- Job: backbone of a tabletop hand exerciser. It carries the motor head, a sliding arm rest and the back of the hand.
- Datum: knuckle axis at the gearbox face, 256 mm above the table, leaning 10° toward the elbow. x runs to the elbow, z up the axis; the hand-side face lies 14 mm behind the axis.
- Shelf bar, 46 mm long, behind the top: M3 screws at x 40, 53, 66, z −9. A plate crosses overhead at z −4 and must not touch.
- Arm rest: M4 studs at (65, −126), (65, −149), (39, −136).
- Thumb strap: M3 screw at (55.9, −54.9). Cable clips: M3 at (48, −40), (48, −190).
- Foot: level, between a strip above (underside 27 mm over the table) and a leg below; two M4 screws, 24.5 mm toward the elbow and 3 mm away from it, measured along the table from below the datum, and 12 mm in front of the face.
- Loads: 21 N across the top; 100 N down, 10 mm off the sheet.
- 120 a year.

Everything mounts on one flat web except at the foot, so this is a sheet part: 3 mm 5052-H32, lasered, with a single bend. The web is 46 mm wide, as long as the shelf bar behind it. Its lower edge is cut 10° off square, so that the foot flange comes out level while the web leans.

The worst load is 21 N across the top. Over about 215 mm it gives 4.5 N m at the bend, where the section is 46.7 × 3 mm (70 mm³): 65 MPa, well below yield. The top moves about 10 mm under that load, which I accept for a rare event.

The web stops at z −4.5, half a millimetre under the plate above, so the plate seats on the bar alone. The stud holes are 4 mm for pressed-in studs, and the thumb strap's hole is tapped M3, so its screw needs no nut behind.

The part in CadQuery (millimetres):

```python
"""Upright. x and z count from the datum on the knuckle axis; y counts backward from the hand-side face, which lies 14 mm behind that axis."""

import math
import cadquery as cq

LEAN, DATUM_HEIGHT = 10, 256
SHEET = 3
BEND_R = 3
CORNER = 3
M3_CLEAR = 3.4
M4_CLEAR = 4.5
UPRIGHT_X, UPRIGHT_W, UPRIGHT_Y, UPRIGHT_TOP = 53, 46, 14, -4.5
SHELF_SCREW_Z = -9
SHELF_SCREW_PITCH = 13
CLIP_X = 48
CLIP_Z = -40
LOW_CLIP_Z = -190
GUIDE_STUDS, CLAMP_STUD = [(65, -126), (65, -149)], (39, -136)
BASE_W = 18
BASE_Y = 2
BASE_LEVEL = 30
FRONT_LEG_X = 24.5
FRONT_SCREW_GAP = 27.5
THUMB_AT = (31, -75)
THUMB_SLANT = 39
THUMB_SCREW = 32


def sin(degrees):
    return math.sin(math.radians(degrees))


def cos(degrees):
    return math.cos(math.radians(degrees))


def polar(radius, degrees, about=(0, 0)):
    return about[0] + radius * cos(degrees), about[1] + radius * sin(degrees)


TABLE = cq.Plane(
    origin=(DATUM_HEIGHT * sin(LEAN), 0, -DATUM_HEIGHT * cos(LEAN)),
    xDir=(cos(LEAN), 0, sin(LEAN)),
    normal=(-sin(LEAN), 0, cos(LEAN)),
)
UPRIGHT_LEFT, UPRIGHT_RIGHT = UPRIGHT_X - UPRIGHT_W / 2, UPRIGHT_X + UPRIGHT_W / 2
SHELF_SCREWS = [UPRIGHT_X + k * SHELF_SCREW_PITCH for k in (-1, 0, 1)]
SLIDE_STUDS = [*GUIDE_STUDS, CLAMP_STUD]
CLIPS = [(CLIP_X, z) for z in (CLIP_Z, LOW_CLIP_Z)]
FRONT_SCREWS = [(FRONT_LEG_X - k * FRONT_SCREW_GAP, BASE_Y) for k in (0, 1)]
THUMB_SCREW_AT = polar(THUMB_SCREW, THUMB_SLANT, THUMB_AT)


def at_height(x, height):
    """The frame's (x, z) at which the line x is so high above the table."""
    return x, (height - DATUM_HEIGHT + x * sin(LEAN)) / cos(LEAN)


a, b = (at_height(x, BASE_LEVEL - SHEET + BEND_R) for x in (UPRIGHT_LEFT, UPRIGHT_RIGHT))
web = (
    cq.Workplane("XZ")
    .polyline([a, b, (UPRIGHT_RIGHT, UPRIGHT_TOP), (UPRIGHT_LEFT, UPRIGHT_TOP)])
    .close()
    .extrude(-SHEET)
    .edges("|Y")
    .edges(">Z")
    .fillet(1.5)
)

# foot flange
outer_r = BEND_R + SHEET
bend = (-BEND_R, 0)
foot_end = -BEND_R - (UPRIGHT_Y - BEND_R - BASE_Y + BASE_W / 2)
foot = (
    cq.Workplane(cq.Plane(origin=(a[0], 0, a[1]), xDir=(0, 1, 0), normal=TABLE.xDir))
    .moveTo(SHEET, 0)
    .threePointArc(polar(outer_r, -45, bend), (-BEND_R, -outer_r))
    .lineTo(foot_end, -outer_r)
    .lineTo(foot_end, -BEND_R)
    .lineTo(-BEND_R, -BEND_R)
    .threePointArc(polar(BEND_R, -45, bend), (0, 0))
    .close()
    .extrude(UPRIGHT_W / cos(LEAN))
    .faces("<Y")
    .edges(cq.selectors.ParallelDirSelector(TABLE.zDir))
    .fillet(CORNER)
)

upright = (
    web.union(foot)
    .copyWorkplane(cq.Workplane("XZ"))
    .pushPoints([(x, SHELF_SCREW_Z) for x in SHELF_SCREWS] + CLIPS)
    .hole(M3_CLEAR)
    .pushPoints([THUMB_SCREW_AT])
    .hole(3)
    .pushPoints(SLIDE_STUDS)
    .hole(4)
    .copyWorkplane(cq.Workplane(TABLE).workplane(offset=BASE_LEVEL))
    .pushPoints([(x, y - UPRIGHT_Y) for x, y in FRONT_SCREWS])
    .hole(M4_CLEAR)
)

result = upright
```
